Design the plate that carries a linear guide and its two end stops on a test rig's frame.

- Datum: centre line of the front cross member, on the rig's long axis; distances run rearward.
- Cross members: 20 mm wide, at 0 and 199 mm, flat on top, with slots across the rig for M4 T-nuts.
- Rail: 20 mm wide, 180 mm long, starting at 12 mm. M5 screws pass through it at 32, 92 and 152 mm, with room for nuts below.
- Stops: two round bushes, 11 mm across, at 36.5 and 139.5 mm, each 28.5 mm to the same side of the axis. Each is held by an M4 screw from above, with no access from below once the plate is on the frame.
- Load: 100 N along the rail against either bush, 4 mm above the plate.
- Splashes of hot water. One piece this year, no special tooling.

One flat piece has to bridge two cross members and place the rail and stops relative to each other. I laser-cut it from 4.76 mm aluminium 5052-H32, which resists splashes, and then drill it.

The plate is 222 mm long, so it covers both fixing lines, and 52 mm wide. Four 4.5 mm holes at ±14 mm from the axis take the frame screws; they lie beyond the rail's ends, so the heads stay reachable. Three 5.5 mm holes take the rail's M5 screws.

The stops lie outside that width. Instead of widening the whole plate, a ledge 116 mm long stands out 9 mm on their side and leaves 6.5 mm from each hole's centre to the edge. Those two holes are tapped M4, because no nut can be held below; 4.76 mm gives almost seven threads. The outline's corners have a 2 mm radius.

CAD program (CadQuery, mm):

```python
"""Rail plate. X points forward, and the brief's datum, the front cross member's centre line, is at x = -154. The underside is z = 0."""

import cadquery as cq

CLEARANCE = {3: 3.4, 4: 4.5, 5: 5.5}
FRONT_X = -154
MIDDLE_X = -353
PLATE_T = 4.76
PLATE_X0, PLATE_X1, PLATE_W, PLATE_R, PLATE_SCREW_Y = -368, -146, 52, 2, 14
RAIL_END = -166
RAIL_PITCH = 60
RAIL_FIRST = 20
RAIL_HOLES = [(RAIL_END - RAIL_FIRST - k * RAIL_PITCH, 0) for k in range(3)]
PLATE_HOLES = [(x, s * PLATE_SCREW_Y) for x in (FRONT_X, MIDDLE_X) for s in (-1, 1)]
BLOCK_W = 44
STROKE = (-2, 80)
SPAN = 263
MOVING_HEEL = 23
STOP_D = 11
STOP_EDGE = 6.5
DOG_LEN = 10
DOG_GAP = 1
DOG_X = DOG_LEN / 2 - MOVING_HEEL - SPAN
STOP_Y = BLOCK_W / 2 + DOG_GAP + STOP_D / 2
STOP_HOLES = [(DOG_X + end + s * (DOG_LEN + STOP_D) / 2, STOP_Y) for end, s in zip(STROKE, (-1, 1))]

(rear, _), (front, _) = STOP_HOLES
# ledge for the end stops
ledge = cq.Workplane("XY", origin=((rear + front) / 2, 0, 0)).box(
    front - rear + 2 * STOP_EDGE, STOP_Y + STOP_EDGE, PLATE_T, centered=(True, False, False)
)
part = (
    cq.Workplane("XY", origin=((PLATE_X0 + PLATE_X1) / 2, 0, 0))
    .box(PLATE_X1 - PLATE_X0, PLATE_W, PLATE_T, centered=(True, True, False))
    .union(ledge)
    .edges("|Z")
    .fillet(PLATE_R)
)
for holes, d in ((PLATE_HOLES, CLEARANCE[4]), (RAIL_HOLES, CLEARANCE[5]), (STOP_HOLES, 4)):
    part = part.faces(">Z").workplane(origin=(0, 0, 0)).pushPoints(holes).hole(d)

result = part
```
